A gantry robot's two runways each rest on three columns. This is the middle one, which has no braces. Heights are from the floor.
- It is welded between a 300 mm square base plate, top at 25 mm, and a 460 x 220 mm cap plate, underside at 3,108 mm.
- It carries 25 kN downward. When the trolley hits its end stop, the top is pushed sideways with up to 4 kN.
- On one of the two columns, the outward face holds a connector box by four M6 screws, 100 mm apart across and 240 mm apart in height, centred at 750 mm.
- Above the box, five cable ducts of 430 mm each are stacked from 900 mm upward. Each has two M6 screws on the column's centre line, 300 mm apart about the duct's middle.
- It stands indoors in cement dust and wash water. Twelve are needed a year.

The side push decides the section, since nothing braces this column. I take square tube, 180 x 180 x 8 in S355, because it is equally stiff both ways and needs no fabrication. Standing alone, it sees 4 kN x 3,083 mm at its foot. That is about 43 MPa, with some 5 MPa more from the vertical load. The top would move about 7 mm, but only in a crash, and the runway shares that push with the other columns.

The tube is sawn square to 3,083 mm, the distance between the two plates. The 8 mm wall is thick enough to tap M6 directly, so box and ducts need no welded bosses. That makes fourteen tapped holes, all in one face: four for the box and ten on the centre line. I drill both columns alike so that either can stand on either side. The price is fourteen unused holes in one of them.

The part in build123d (millimetres):

```python
"""Middle column."""

from collections import namedtuple
from functools import cache
from build123d import *

Tube = namedtuple("Tube", "w h wall r")
COLUMN = Tube(180, 180, 8, 16)
COLUMN_TOP = 3108
BASE_T = 25
DUCT_Z, DUCT_L, DUCTS, DUCT_BOLTS = 900, 430, 5, (0, 300)
DUCT_MIDDLES = [DUCT_Z + (k + 0.5) * DUCT_L for k in range(DUCTS)]
INLET = (220, 300, 110)
INLET_BOLTS = (100, 240)
CUT, CENTRE = Mode.SUBTRACT, [(0, 0)]


def span(x0, x1, y0, y1):
    return [(x0, y0), (x1, y0), (x1, y1), (x0, y1)]


def rect(w, h, x=0, y=0):
    """The corners of a rectangle; two points if one side is 0."""
    return list(dict.fromkeys(span(x - w / 2, x + w / 2, y - h / 2, y + h / 2)))


def slab(outline, z0, z1, plane=Plane.XY, r=0, mode=Mode.ADD):
    with BuildSketch(plane.offset(z0), mode=Mode.PRIVATE) as sketch:
        Polygon(*outline, align=None)
        if r:
            fillet(sketch.vertices(), r)
    extrude(sketch.sketch, z1 - z0, dir=plane.z_dir, mode=mode)


def disc(d, z0, z1, points=CENTRE, plane=Plane.XY, mode=Mode.ADD):
    with Locations(*[plane.location * Pos(x, y, (z0 + z1) / 2) for x, y in points]):
        Cylinder(d / 2, abs(z1 - z0), mode=mode)


def holes(d, z0, z1, points=CENTRE, plane=Plane.XY):
    disc(d, z0, z1, points, plane, CUT)


def box_tube(section, z0, z1, plane=Plane.XY, lift=0):
    slab(rect(section.w, section.h, 0, lift), z0, z1, plane, section.r)
    slab(rect(section.w - 2 * section.wall, section.h - 2 * section.wall, 0, lift), z0, z1, plane, section.r - section.wall, CUT)


@cache
def make_middle_column():
    with BuildPart() as p:
        box_tube(COLUMN, BASE_T, COLUMN_TOP)
        holes(6, -COLUMN.wall, 0, [bolt for z in DUCT_MIDDLES for bolt in rect(*DUCT_BOLTS, 0, z)] + rect(*INLET_BOLTS, 0, DUCT_Z - INLET[1] / 2), Plane.XZ.offset(COLUMN.h / 2))
    return p.part


result = make_middle_column()
```
